Design the tread for the drive wheels of an indoor robot that runs at 2 m/s on tile and resin floors. The hub is a finished aluminium rim of 186 mm diameter and 40 mm width, which may be cut up to 3 mm deep to hold the tread; the axle runs 100 mm above the floor. Each wheel carries 650 N, passes up to 35 N m, and scrubs sideways when the robot turns on the spot. The yearly need is 600.

The tread must grip and resist scrubbing, and it must not creep round or off its rim. I mould TPU directly round the finished hub, so nothing has to be pressed on or glued. The rim and axle height leave (200 − 186)/2 = 7 mm of thickness.

Shape holds it, not adhesion alone. A ridge 8 mm wide and 2.5 mm deep fills a groove round the middle of the rim and stops the tyre moving sideways. Twelve ribs, 2 mm deep, fill flutes over half the width and carry the torque. At 35 N m they share 35/0.092 = 380 N, or 32 N each. On about 2 × 16 mm of flank that is 1 MPa.

The tread is as wide as the rim, 40 mm, and its outer edges are rounded to 4 mm. The mould parts at the middle of the tread.

The model, in FreeCAD:

```python
"""Tyre."""

import FreeCAD as App
import Part
from FreeCAD import Vector

WHEEL_D = 200
WHEEL_W = 40
HUB_D = 186
RIM_GROOVE_W, RIM_GROOVE_DEPTH, FLUTES, FLUTE_D, FLUTE_DEPTH = 8, 2.5, 12, 20, 2  # the tyre keys into them


def circle_of(count, diameter, z, start=0):
    return [
        App.Placement(Vector(0, 0, 0), App.Rotation(Vector(0, 0, 1), start + 360 * k / count))
        * App.Placement(Vector(diameter / 2, 0, z), App.Rotation())
        for k in range(count)
    ]


def drill(shape, places, d, depth=20):
    """Holes from each place down its own z."""
    return shape.cut([rod(d, -depth, 0).transformed(place.toMatrix()) for place in places])


def rod(d, start, end):
    return Part.makeCylinder(d / 2, end - start, Vector(0, 0, start))


RIM_GROOVE_Z, RIM_GROOVE_D = ((WHEEL_W - RIM_GROOVE_W) / 2, (WHEEL_W + RIM_GROOVE_W) / 2), HUB_D - 2 * RIM_GROOVE_DEPTH
FLUTE_AT = circle_of(FLUTES, HUB_D + FLUTE_D - 2 * FLUTE_DEPTH, WHEEL_W)


def keyed_rim():
    """The groove holds the tyre sideways, and the flutes drive it."""
    rim = rod(HUB_D, 0, WHEEL_W)
    rim = rim.cut(make_ring(RIM_GROOVE_D, WHEEL_D, *RIM_GROOVE_Z))
    return drill(rim, FLUTE_AT, FLUTE_D, WHEEL_W / 2)


def make_ring(bore, d, start, end):
    return rod(d, start, end).cut(rod(bore, start - 1, end + 1))


tyre = rod(WHEEL_D, 0, WHEEL_W)
tyre = tyre.makeFillet(4, [e for e in tyre.Edges if isinstance(e.Curve, Part.Circle)])
tyre = tyre.cut(keyed_rim())

result = tyre
Part.show(result)
```
